A robot's head turns on a hollow spindle, and this part holds the spindle's two bearings below the shoulder plate.

- Datum: the underside of the shoulder plate, on the head's axis. The plate is 10 mm thick with a 78 mm bore and four M5 threads on a 102 mm circle.
- Bearings: 40 × 68 × 15 mm.
- Two mast posts stand 65 mm to each side of the axis. Below the plate 150 mm of height is free.
- The plate of the turning drive, 4 mm thick, bolts to the lower end. It has a 62 mm hole and four 4.5 mm holes on a 77 mm circle.
- Someone may push the head sideways with 300 N, 67 mm above the datum.

It stays dry inside the body. Twenty a year.

A long bearing spread keeps the head steady, so the housing uses most of the height: it reaches 124 mm down, and a spigot goes 8 mm up into the plate. The bearing centres are 117 mm apart. The 300 N push then loads the upper bearing with 300 × 184 / 117 = 472 N and the lower with 172 N, small loads for this size.

The spigot is 77.94 mm in the 78 mm bore and centres the housing, with the upper bearing partly inside it. An 8 mm flange of 116 mm takes four M5 screws and clears the posts by 7 mm. The seats are bored 67.98 mm for a light press, and the 62 mm bore between them leaves a 3 mm shoulder for each outer ring.

The body is 88 mm outside, so the foot has a 10 mm wall for four M4 threads, 10 mm deep. It is turned from thick 6061-T6 tube, which saves boring out a solid bar.

The model, in CadQuery:

```python
"""Neck housing. Its origin lies in the middle of the foot, 124 below the shoulder plate's underside; z points up."""

import cadquery as cq

NECK_PILOT = 78
NECK_PCD = 102
NECK_L = 124
NECK_FOOT_PCD = 77

LEAD = 0.5  # lead-in chamfer on every free edge
TOP = NECK_L + 8
BODY_R, FLANGE_R, PILOT_R = 88 / 2, 116 / 2, (NECK_PILOT - 0.06) / 2
SEAT_R, BORE_R, SEAT_DEEP = 67.98 / 2, 62 / 2, 15


def turned(points):
    """A solid of revolution about z, from (radius, z) points."""
    return cq.Workplane("XZ").polyline(points).close().revolve(360, (0, 0, 0), (0, 1, 0))


COARSE = {3: 0.5, 4: 0.7, 5: 0.8, 6: 1, 8: 1.25, 10: 1.5, 12: 1.75}


def tapped(d, deep):
    """A blind tapped hole up from z = 0, with its tap drill three pitches deeper."""
    core, floor = (d - COARSE[d]) / 2, deep + 3 * COARSE[d]
    return turned([(0, 0), (d / 2, 0), (d / 2, deep), (core, deep), (core, floor), (0, floor + 0.6 * core)])


outside = [
    (BODY_R - LEAD, 0),
    (BODY_R, LEAD),
    (BODY_R, NECK_L - 8),
    (FLANGE_R - LEAD, NECK_L - 8),
    (FLANGE_R, NECK_L - 8 + LEAD),
    (FLANGE_R, NECK_L - LEAD),
    (FLANGE_R - LEAD, NECK_L),
    (PILOT_R, NECK_L),
    (PILOT_R, TOP - LEAD),
    (PILOT_R - LEAD, TOP),
]
bore = [
    (SEAT_R + LEAD, TOP),
    (SEAT_R, TOP - LEAD),
    (SEAT_R, TOP - SEAT_DEEP),
    (BORE_R + LEAD, TOP - SEAT_DEEP),
    (BORE_R, TOP - SEAT_DEEP - LEAD),
    (BORE_R, SEAT_DEEP + LEAD),
    (BORE_R + LEAD, SEAT_DEEP),
    (SEAT_R, SEAT_DEEP),
    (SEAT_R, LEAD),
    (SEAT_R + LEAD, 0),
]

bolt_holes = (
    cq.Workplane("XY", origin=(0, 0, NECK_L))
    .polarArray(NECK_PCD / 2, 45, 360, 4)
    .circle(2.75)
    .extrude(10, both=True)
)

foot_hole = tapped(4, 10).val()
foot_holes = (
    cq.Workplane("XY")
    .polarArray(NECK_FOOT_PCD / 2, 45, 360, 4)
    .eachpoint(lambda loc: foot_hole.moved(loc))
)

housing = turned(outside + bore).cut(bolt_holes).cut(foot_holes)

result = housing
```
